Top plate of a drone's body: ties six arm blocks, carries canopy and camera. From the rotor centre (x left, y aft, mirrored right), the blocks' datum points are (109.6, -265.4), (126.1, -148.5), (108.1, 129.6), heading -56°, 12°, 62.5°. They are 54 wide, with M4 threads 5.5 and 42.5 inboard, 21 to each side. Under lift, each arm pushes inward with up to 1.3 kN in plane. Wall tabs, 14 × 2, rise 2.5 at (128.5, -231.8), (128.5, -187.8), (128.5, -80.9), (128.5, 69.1), (55, -277), (53, 138.6). 3 mm screws: camera (24, -270), (24, -257); canopy (124, -190), (124, 78), (0, 134.1); a mast, left only, (100, -140), from below, flush over a block. Body sides stand at x = 132, ends at y = -280.5 and 142.1. Plugs within 120 × 80 about (0, -69) and fuses within 100 × 60 about (0, 25) need hands. Outdoors; 200 a year.

The load lies in the plate's plane, so a flat sheet suits it. I choose 3 mm glass-epoxy laminate, which doesn't conduct above the plugs, and rout it with carbide cutters, under dust extraction.

Across a 54 mm block, less two 4.5 mm holes, 1.3 kN gives 1,300 / (45 × 3) = 10 MPa. Shared by four M4 screws, it presses on each hole with 325 / (4 × 3) = 27 MPa.

The push can also buckle the plate. Beside the plug window, a strip 67 mm wide runs about 207 mm from the middle block to the rear one and takes 1,300 × sin 62.5° = 1,153 N. Even with both ends clamped, phenolic laminate of 7 GPa would buckle there at 4π² × 7,000 × (67 × 3³ / 12) / 207² = 972 N, which is 16% too little. Glass-epoxy laminate of 22 GPa holds 3.1 kN, and still 1.6 kN if one end can turn. The plate weighs 0.49 kg in it, about 0.13 kg more than in phenolic.

The outline is an octagon through the front and rear blocks' outer corners, rounded 3 mm. Each wall tab gets a slot of 19 × 2.3, which leaves 2.5 mm at either end, so the plate drops over all twelve tabs at once. The 3 mm thickness also covers their 2.5 mm height.

Two windows, 130 × 90 and 110 × 70, open over the plugs and fuses, with a 14 mm web between them. Their corners have a 12 mm radius. The holes for 3 mm screws are 3.4 mm. The mast's hole is countersunk to 6.9 mm from below, because the screw head must lie flush above the block.

CAD program (CadQuery, mm):

```python
"""Upper deck."""

import math
import cadquery as cq

MOTOR_CIRCLE = 825  # radius
HALF_WIDTH = 132
ARMS = {"front": (-60, -56), "middle": (0, 12), "rear": (60, 62.5)}  # bearing, heading
CLEAR = {3: 3.4, 4: 4.5}
BLOCK = 54
BLOCK_L = 48
BLOCK_RING = 11
BLOCK_SCREW_Y = 21
BLOCK_SETBACK = 6  # the middle block stands back behind its slanted face
DECK_T, WALL_T, WALL_INSET, TAB_L, SLOT_OVER, SLOT_W = 3, 2, 3.5, 14, 2.5, 2.3
UPPER_WINDOWS = [(0, -69, 130, 90), (0, 25, 110, 70)]  # x, y, width, length: over the plugs and over the fuses
CANOPY_SCREWS_Y = (-190, 78)
CANOPY_BLOCK = (12, 12, 11)
CANOPY_BLOCK_SCREW = -1.5
MAST = (100, -140)
MAST_SINK = 6.9
GIMBAL_SCREWS = [(x, y) for x in (-24, 24) for y in (-270, -257)]
sin, cos = (lambda a, f=f: f(math.radians(a)) for f in (math.sin, math.cos))


def root_distance(kind):
    """From the motor to the face of the root block, which ends on the body's side."""
    bearing, heading = ARMS[kind]
    corner = 0 if kind == "middle" else BLOCK / 2 * abs(sin(heading))
    return (MOTOR_CIRCLE * cos(bearing) - HALF_WIDTH + corner) / cos(heading)


def block_point(kind, x, y):
    """A point of a left root block in plan; x runs outward from its face."""
    bearing, heading = ARMS[kind]
    x -= root_distance(kind) + BLOCK_SETBACK * (kind == "middle")
    return (MOTOR_CIRCLE * cos(bearing) + x * cos(heading) - y * sin(heading),
            MOTOR_CIRCLE * sin(bearing) + x * sin(heading) + y * cos(heading))


def both(points):
    return [(s * x, y) for x, y in points for s in (1, -1)]


BLOCK_SCREWS = [(x, y) for x in (-BLOCK_RING / 2, BLOCK_RING / 2 - BLOCK_L) for y in (-BLOCK_SCREW_Y, BLOCK_SCREW_Y)]
CORNERS = [block_point(kind, 0, y) for kind in ("front", "rear") for y in (-BLOCK / 2, BLOCK / 2)]
OUTLINE = CORNERS + [(-x, y) for x, y in CORNERS[::-1]]
NOSE_Y, TAIL_Y = CORNERS[0][1], CORNERS[3][1]
DECK_SCREWS = [block_point(kind, x, y) for kind in ARMS for x, y in BLOCK_SCREWS]
CANOPY_BLOCK_IN = CANOPY_BLOCK[0] / 2 + 0.5
CANOPY_SCREW_IN = CANOPY_BLOCK_IN - CANOPY_BLOCK_SCREW
CANOPY_SCREWS = both([(HALF_WIDTH - CANOPY_SCREW_IN, y) for y in CANOPY_SCREWS_Y]) + [(0, TAIL_Y - CANOPY_SCREW_IN)]


def block_edge(kind, flank, axis, value):
    """Where a flank of a left root block crosses the line x (axis 0) or y (axis 1) = value."""
    heading = ARMS[kind][1]
    start, along = block_point(kind, 0, flank * BLOCK / 2), (cos(heading), sin(heading))
    return start[1 - axis] + (value - start[axis]) * along[1 - axis] / along[axis]


def wall_span(first, second):
    """The room between two root blocks for a side wall, as middle and length."""
    faces = [HALF_WIDTH - WALL_INSET + s * WALL_T / 2 for s in (-1, 1)]
    start, end = max(block_edge(first, 1, 0, x) for x in faces), min(block_edge(second, -1, 0, x) for x in faces)
    return (start + end) / 2, math.floor(end - start - 0.6)


def end_wall_length(kind, flank, y):
    return math.floor(2 * min(block_edge(kind, flank, 1, y + s * WALL_T / 2) for s in (-1, 1)) - 0.6)


def wall_tabs(length):
    return [s * round(0.33 * length) for s in (-1, 1)]


SIDE_WALLS = [wall_span("front", "middle"), wall_span("middle", "rear")]  # middle, length
END_WALLS = [(y, end_wall_length(kind, flank, y))
             for kind, flank, y in (("front", -1, NOSE_Y + WALL_INSET), ("rear", 1, TAIL_Y - WALL_INSET))]
SIDE_SLOTS = both([(HALF_WIDTH - WALL_INSET, middle + tab) for middle, length in SIDE_WALLS for tab in wall_tabs(length)])
END_SLOTS = [(tab, y) for y, length in END_WALLS for tab in wall_tabs(length)]

# glass-epoxy laminate; phenolic would buckle beside the plug window
deck = cq.Workplane("XY").polyline(OUTLINE).close().extrude(DECK_T).edges("|Z").fillet(3)

deck = (
    deck.pushPoints(both(DECK_SCREWS)).circle(CLEAR[4] / 2).cutThruAll()
    .pushPoints(SIDE_SLOTS).slot2D(TAB_L + 2 * SLOT_OVER, SLOT_W, 90).cutThruAll()
    .pushPoints(END_SLOTS).slot2D(TAB_L + 2 * SLOT_OVER, SLOT_W).cutThruAll()
)

for x, y, width, length in UPPER_WINDOWS:
    window = cq.Workplane("XY", origin=(x, y, 0)).rect(width, length).extrude(DECK_T).edges("|Z").fillet(12)
    deck = deck.cut(window)

deck = deck.pushPoints(GIMBAL_SCREWS + CANOPY_SCREWS).circle(CLEAR[3] / 2).cutThruAll()
deck = deck.faces("<Z").workplane(origin=(*MAST, 0)).cskHole(CLEAR[3], MAST_SINK, 90)

result = deck
```
